Two brass connectors, each 8 wide, 10 high and 16 long, must be held side by side and insulated for 1,000 V on an earthed steel plate inside a hot resistor enclosure, with 8 clearance and 14 creepage. Each has a wire bore along its length and two M4 headless screws, 4 to each side of its middle, that face away from the plate and stand up to 6.3 out of it; the plate offers two M3 threaded posts, 4.2 across and 4.5 high, 10 apart along the same direction. The width may not exceed 36, and 4,000 are needed a year.

Steatite takes the heat and the voltage. It is dry pressed along the wire direction, so the two tunnels and the trough between them come straight from the die. The screw wells, fixing holes and recesses are drilled before firing.

- The block is 33 x 30 x 30 mm, with 8 mm of ceramic under each tunnel.
- The tunnels are 0.5 mm larger than the connectors. At 30 mm long they leave about 7 mm beyond each end; with the 8 mm down to the plate, creepage is 14.5 mm at the end of the connector's play.
- The 5 mm wells admit the M4 screws, which trap the connectors without further parts.
- The fixing screws sit deep in the 8 mm trough, on a 3 mm floor over the posts.
- Recesses 5 mm deep clear the posts, so the block rests on the plate.

The part in CadQuery (millimetres):

```python
"""Terminal body."""

import cadquery as cq

SIDES = (-1, 1)
BLOCK_W = 33
BLOCK_L = 30
BLOCK_H = 30
BLOCK_R = 2
POLE_X, TUNNEL_Z, TUNNEL_PLAY, WELL = 10, 8, 0.25, 5
BLOCK_FIX, BLOCK_SEAT, BLOCK_HOLE, TROUGH, TROUGH_R = 5, 8, 3.6, 8, 0.5
RECESS_D, RECESS_H = 5, 5  # over the standoffs
INSERT_W = 8
INSERT_H = 10
CLAMP_Y = 4

body = (
    cq.Workplane("XY")
    .box(BLOCK_W, BLOCK_L, BLOCK_H, centered=(True, True, False))
    .edges("|Y")
    .fillet(BLOCK_R)
)

# trough between the poles, for the fixing screws
trough = (
    cq.Workplane("XY", origin=(0, 0, BLOCK_SEAT))
    .box(TROUGH, BLOCK_L, BLOCK_H, centered=(True, True, False))
    .edges("|Y")
    .fillet(TROUGH_R)
)

tunnels = (
    cq.Workplane("XZ")
    .pushPoints([(s * POLE_X, TUNNEL_Z + INSERT_H / 2 + TUNNEL_PLAY) for s in SIDES])
    .rect(INSERT_W + 2 * TUNNEL_PLAY, INSERT_H + 2 * TUNNEL_PLAY)
    .extrude(BLOCK_L / 2, both=True)
    .edges("|Y")
    .fillet(TUNNEL_PLAY)
)

# the screws trap the inserts
wells = (
    cq.Workplane("XY", origin=(0, 0, TUNNEL_Z + INSERT_H))
    .rarray(2 * POLE_X, 2 * CLAMP_Y, 2, 2)
    .circle(WELL / 2)
    .extrude(BLOCK_H)
)

fixings = cq.Workplane("XY").pushPoints([(0, e * BLOCK_FIX) for e in SIDES])
holes = fixings.circle(BLOCK_HOLE / 2).extrude(BLOCK_H)
recesses = fixings.circle(RECESS_D / 2).extrude(RECESS_H)

result = body.cut(trough).cut(tunnels).cut(wells).cut(holes).cut(recesses)
```
